One of four uprights in the welded steel stand of a palletizing robot. Heights are from the floor.

- Stands on a 220 mm square foot plate whose top is at 20 mm, and carries a plate whose underside is at 1,570 mm.
- Horizontal members 100 mm wide butt against two adjacent sides, centred on the leg: one 80 mm high directly under the top plate, one 100 mm high centred at 835 mm.
- Anchor bolts stand 85 mm from the leg's axis both ways. Keep within 120 mm square to leave room for a socket.
- Any leg may have to pass the robot's cables, from a 76 mm hole in the top plate, offset 4 mm both ways from the axis, to a 76 mm hole in the foot plate on the axis.
- Load: 25 kN along the leg and 4 kN sideways at the top, reversing.
- Dry hall. 1,600 a year.

The cable passage sets the size. A 76 mm hole that lies 4 mm off the axis needs 42 mm of clear width on that side, so the leg is square tube of 100 × 100 × 8 mm, 84 mm inside. Its sides give the 100 mm members 76 mm of flat face to butt against, and the weld fills the gaps at the rounded corners; a round tube would need members with shaped ends.

Strength is then ample. Even if the foot acted as a hinge, 4 kN over the 765 mm up to the lower member gives 3.1 kN m, or 39 MPa. The 25 kN adds 9 MPa. S235 yields at 235 MPa, welds without preheating and is the cheapest grade to buy, so nothing better is needed.

The length is 1,570 − 20 = 1,550 mm. Both ends are sawn square to sit flat on their plates. There are no holes or notches: cables enter and leave through the open ends, and one saw cut finishes the piece.

The model, in CadQuery:

```python
"""Leg. It stands on z = 0, the top of its foot plate, 20 mm above the floor."""

import cadquery as cq

STAND_H, STAND_TOP = 1600, 30
TUBE = 100
TUBE_WALL = 8
TUBE_R = 12
FOOT_T = 20
LEG = STAND_H - STAND_TOP - FOOT_T

bore = (
    cq.Workplane("XY")
    .rect(TUBE - 2 * TUBE_WALL, TUBE - 2 * TUBE_WALL)
    .extrude(LEG)
    .edges("|Z")
    .fillet(TUBE_R - TUBE_WALL)
)

result = (
    cq.Workplane("XY")
    .rect(TUBE, TUBE)
    .extrude(LEG)
    .edges("|Z")
    .fillet(TUBE_R)
    .cut(bore)
)
```
